- Rear frame of a pulley guard. It keeps the guard from coming off the front of the motor's mounting plate.
- Datum: the motor's axis. The guard slides on from the motor end, toward a rail that starts 33 mm from the axis.
- It is cemented to the rear of a shell, 66 x 66 mm and centred on the axis. The shell has three pockets, 6.4 x 1.4 mm and 1.4 mm deep: two 30.9 mm above and below the axis, 25 mm toward the rail, and one upright, 30.9 mm from the axis on the side away from the rail.
- The mounting plate is 60 mm high and ends 30 mm beyond the axis. Its rear face is 0.4 mm inside the shell's rear edge.
- The motor behind the plate is 56.4 mm square, and the frame must slide past it.
- Handling loads only, indoors. Make 200 a year.

The frame has to reach over the plate's edge yet pass the motor, and only 1.8 mm lies between those two on each side. Its opening is 57.6 mm high, so it clears the motor by 0.6 mm and hooks 1.2 mm behind the plate. It is open toward the rail, a U that slides on with the shell.

Printed flat in ABS, it is 1.4 mm thick. As a separate piece it needs no supports, where a hook printed on the shell would overhang the plate's groove.

Three keys, 6 x 1 mm and 1.2 mm high, drop into the shell's pockets with 0.2 mm of play and hold the frame in place while the cement sets. The cement covers the whole width of the shell's wall.

At the open end the inner side slopes away by 1 mm over 3 mm, which leads the plate in.

The part in OpenSCAD (millimetres):

```openscad
// Drive cover rim. The origin is the middle of its open end, 33 mm from the motor's axis; the rear face lies at z = 0, the keys point to +z.

$fn = 96;

MOTOR_PLATE_HEIGHT = 60;
COVER_CORNER = 2;
COVER_PLAY = 0.4;
RIM_T = 1.4;
// on each side of the mouth of the plate's groove
FLARE = 1;
FLARE_LENGTH = 3;
DRIVE_COVER = [66, 66, MOTOR_PLATE_HEIGHT];  // length, height, height of the plate inside
COVER_SHOULDER = 1.6;
RIM_KEY_LENGTH = 6;
RIM_KEY_T = 1;
RIM_KEY_H = 1.2;
RIM_KEY_AT = 8;

eps = 0.01;

module rounded_rectangle(length, height, r) {
    offset(r = r)
        square([length - 2 * r, height - 2 * r], center = true);
}

// The room for the end plate, open toward the rail, which lies at +x.
module cover_room(size, grown = 0) {
    wall = (size[1] - size[2]) / 2 - COVER_PLAY - grown;
    rounded_rectangle(2 * (size[0] - wall), size[1] - 2 * wall, 1);
}

module cover_outline(size) {
    translate([-size[0] / 2, 0])
        rounded_rectangle(size[0], size[1], COVER_CORNER);
}

// Three keys along the edge of the plate's room.
module rim_keys(size) {
    side = size[2] / 2 + COVER_PLAY + RIM_KEY_T / 2;
    for (y = [side, -side])
        translate([-RIM_KEY_AT, y])
            square([RIM_KEY_LENGTH, RIM_KEY_T], center = true);
    translate([size[1] / 2 - size[0] - side, 0])
        square([RIM_KEY_T, RIM_KEY_LENGTH], center = true);
}

// The wedge that opens a floor at height z toward the mouth of the plate's room.
module flare(size, z) {
    rotate([90, 0, 0])
        linear_extrude(height = size[2] + 2 * COVER_PLAY, center = true)
            polygon([
                [-FLARE_LENGTH, z],
                [eps, z - FLARE - eps * FLARE / FLARE_LENGTH],
                [eps, z + eps],
                [-FLARE_LENGTH, z + eps]
            ]);
}

module rim(size) {
    difference() {
        linear_extrude(height = RIM_T)
            difference() {
                cover_outline(size);
                cover_room(size, -COVER_SHOULDER);
            }
        flare(size, RIM_T);
    }
    translate([0, 0, RIM_T - eps])
        linear_extrude(height = RIM_KEY_H + eps)
            rim_keys(size);
}

rim(DRIVE_COVER);
```
